A surge cartridge holds a varistor and a sprung shutter that cuts it off when worn. This part closes the cartridge's open side, for good and without tools; 40,000 a year.
- Datum: middle of the cartridge's back face, on its mid-plane; x up, y forward, z towards the open side.
- Case rim: z 7.15, 45 mm high, 48.4 mm deep at most, with a rib at x 1 to 2.8 back to y -6, and on each end three grip ribs, 1.6 mm wide and 0.4 mm proud, at y 38, 41 and 44. The next cartridge begins at z 9.05.
- Case end walls: inner faces at x ±21, with windows 5.1 mm wide at y 4.5 and 30, z 0.7 to 2.35.
- Shutter: slides 16 mm along x, top at z 0.35, and must not lift. Its spring channel spans y 35.4 to 42.4. Its flag, at y 43.8 to 45, reaches up to z 7.
- Case wall inside: x 11 to 21, y 42.6 to 43.6, up to the rim.
- Spring: 4 mm thick, 20 to 36 mm long, top at z 4.45.
- Blade necks at x ±13.2, y 0 to 1.5, loose towards z above 2.25.
- A contact leaf crosses y 11 to 12 between x 0 and 12.
- 500 V; self-extinguishing.

Besides closing the case, the lid has to hold down three things that are only laid in: shutter, spring and blades. A PA6 V0 moulding can do that with ribs on a 1.8 mm plate, which just fits before the next cartridge.

Ribs reach to 0.2 mm above the shutter, so it slides but can't lift. Two of them run 0.2 mm beside the spring channel, one on each side, and guide it. The rib at y 11 is interrupted where the leaf crosses. Another rib roofs the spring with 0.3 mm to spare, as a 4 mm coil up to 36 mm long would buckle. Two tongues close the slots over the blade necks.

Four hooks snap into the case's windows. Each is 0.9 mm thick and bends 0.45 mm over about 5 mm, a strain of 1.5 x 0.9 x 0.45 / 5² = 2.4%, which nylon stands for one closing. The plate is notched above each barb, so the mould reaches through and forms it without a slide.

The outline follows the case, back rib included.

CAD program (CadQuery, mm):

```python
"""Cartridge lid. The brief's datum lies at y 18 here; x and z are the same."""

import cadquery as cq

DRAFT = 0.5
HALF = 8.95
SIDE = 1.8
WALL = 1.5
NOSE = 22.5
ROOM = HALF - SIDE
SPRING_D = 4
TROUGH_W = 7
WELL = 18
KEY_X, KEY_Y = (1, 2.8), 12  # off-centre rib on the cartridge's back
CARTRIDGE_EDGE, CARTRIDGE_FRONT, GRIP_RIBS, GRIP_TOP = 64.6, 66.4, (56, 59, 62), NOSE + 0.4
WINDOW_X = 15
BLADE_X = 13.2
BLADE_NECK = 4.5
BED, BED_WALL, DECK = (25.4, 60.6), 1, -1  # the varistor's resin bed, and the level of its solder pad
FLAG_T = 1.2
FLAG_TRAVEL = 16
SHUTTER_Z = DECK + 0.15
TRIP_L = 20
TRIP_Y = 56.9
SNAP_Y, SNAP_W, SNAP_T, SNAP_BARB, SNAP_CATCH, SNAP_TIP = (22.5, 48), 5, 0.9, 0.45, 2.3, 0.8  # hooks of the cartridge's lid
SHUTTER_TOP = SHUTTER_Z + FLAG_T
FLAG_LUG = NOSE - WALL - 0.1 - TRIP_L


def both_ends(x0, x1, y0, y1):
    return [(x0, x1, y0, y1), (-x1, -x0, y0, y1)]


def drafted(rects, z0, z1, taper=DRAFT):
    """Rectangles (x0, x1, y0, y1) extruded from z0 to z1 so that they narrow away from z0."""
    sketch = cq.Workplane("XY", origin=(0, 0, z0))
    for x0, x1, y0, y1 in rects:
        sketch = sketch.moveTo((x0 + x1) / 2, (y0 + y1) / 2).rect(x1 - x0, y1 - y0)
    return sketch.extrude(z1 - z0, taper=taper)


def cartridge_body(z0, z1):
    body = (
        cq.Workplane("XY", origin=(0, 0, z0))
        .moveTo(-NOSE, CARTRIDGE_EDGE)
        .lineTo(-NOSE, WELL)
        .lineTo(NOSE, WELL)
        .lineTo(NOSE, CARTRIDGE_EDGE)
        .threePointArc((0, CARTRIDGE_FRONT), (-NOSE, CARTRIDGE_EDGE))
        .close()
        .extrude(z1 - z0)
    )
    ribs = [(*KEY_X, KEY_Y, WELL)]
    for y in GRIP_RIBS:
        ribs += both_ends(NOSE - 1, GRIP_TOP, y - 0.8, y + 0.8)
    return body.union(drafted(ribs, z0, z1, taper=0))


def snap_notches():
    """The lid is open over each barb."""
    notches = []
    for y in SNAP_Y:
        notches += both_ends(NOSE - WALL - 0.15, NOSE + 1, y - SNAP_W / 2 - 0.2, y + SNAP_W / 2 + 0.2)
    return drafted(notches, HALF, SNAP_CATCH)


inner, guide = NOSE - WALL, TRIP_Y - TROUGH_W / 2 - 0.2

# snap hooks
hooks = []
for y in SNAP_Y:
    hooks += both_ends(inner - 0.15 - SNAP_T, inner + SNAP_BARB, y - SNAP_W / 2, y + SNAP_W / 2)
lid = drafted(hooks, ROOM, SNAP_TIP)

# their lead-ins
lead_ins = (
    cq.Workplane("XZ")
    .polyline([(inner - 0.2, SNAP_TIP), (NOSE, SNAP_TIP), (inner + SNAP_BARB, SNAP_CATCH - 0.2)])
    .close()
    .extrude(-CARTRIDGE_FRONT)
    .mirror("YZ", union=True)
)
lid = lid.cut(lead_ins).union(cartridge_body(ROOM, HALF)).cut(snap_notches())

# ribs that guide the shutter and keep it from lifting
guides = [
    (1.5 - inner, inner - 1.5, guide - 1.2, guide),
    (1.5 - inner, WINDOW_X - 4.5, BED[1], BED[1] + BED_WALL),
    (1.5 - inner, -2, 29, 30.2),
    (BLADE_X, inner - 1.5, 29, 30.2),
]
lid = lid.union(drafted(guides, ROOM, SHUTTER_TOP + 0.2))

# roof of the spring's trough
roof = [(FLAG_LUG - FLAG_TRAVEL, inner - 1.5, TRIP_Y - 0.6, TRIP_Y + 0.6)]
lid = lid.union(drafted(roof, ROOM, SHUTTER_TOP + SPRING_D + 0.4))

# tongues that lock the blades
tongues = both_ends(BLADE_X - 0.65, BLADE_X + 0.65, WELL + 0.1, WELL + WALL)
lid = lid.union(drafted(tongues, ROOM, BLADE_NECK / 2 + 0.05))

result = lid
```
